A rocking link in a lathe chuck turns on this pin, which lies radially in the plunger and carries 12.7 kN across its length. Radii from the chuck's axis: a 12 mm bore runs through the hub from 11 to 29 mm, through the link from 30 to 46 mm and through an outer wing from 46.2 to 64 mm, while a 20 mm draw bolt fills the centre. An M6 screw in the wing at 57 mm, square to the pin, has to keep it from flying out at 3,000 rpm; the joint is greased, rocks 10.5° either way, and takes 900 pins a year.

One plain diameter can be ground centreless in a single pass, so the pin is 11.97 mm throughout. It is parted from bright 16MnCr5 bar, grooved, case-hardened for the rocking joint, and ground.

The link loads it in double shear: 12,700 / (2 x 112.5) = 56 MPa.

The pin is 46 mm long and sits from radius 17 to 63 mm. That gives 12 mm of support in the hub, keeps the inner end 7 mm clear of the draw bolt, and leaves the outer end 1 mm inside the wing.

The screw's tip stands in a groove 6.5 mm wide and 9.5 mm across, centred 40 mm from the inner end. The groove lies inside the wing, away from the shear planes. At 3,000 rpm the 38 g pin pulls outward with 0.038 x 0.039 x 314² = 146 N, which is little for an M6 screw.

CAD program (CadQuery, mm):

```python
"""Pin for the rocking link (seesaw). Z runs outward along the pin from its inner end, 17 mm from the chuck's axis."""

import cadquery as cq

BREAK = 0.5
PIN_PLAY = 0.03
SEESAW_PIN_D, SEESAW_PIN_L, SEESAW_PIN_AT = 12, 46, 17
LOCK_AT = 57
LOCK_GROOVE_D = 9.5
LOCK_GROOVE_W = 6.5


def make_pin(d, length, edge):
    return cq.Workplane("XY").circle(d / 2).extrude(length).edges("%CIRCLE").chamfer(edge)


pin = make_pin(SEESAW_PIN_D - PIN_PLAY, SEESAW_PIN_L, BREAK)
groove = (  # groove for the lock screw's tip
    cq.Workplane("XY")
    .workplane(offset=LOCK_AT - SEESAW_PIN_AT)
    .circle(SEESAW_PIN_D / 2)
    .circle(LOCK_GROOVE_D / 2)
    .extrude(LOCK_GROOVE_W / 2, both=True)
)

result = pin.cut(groove)
```
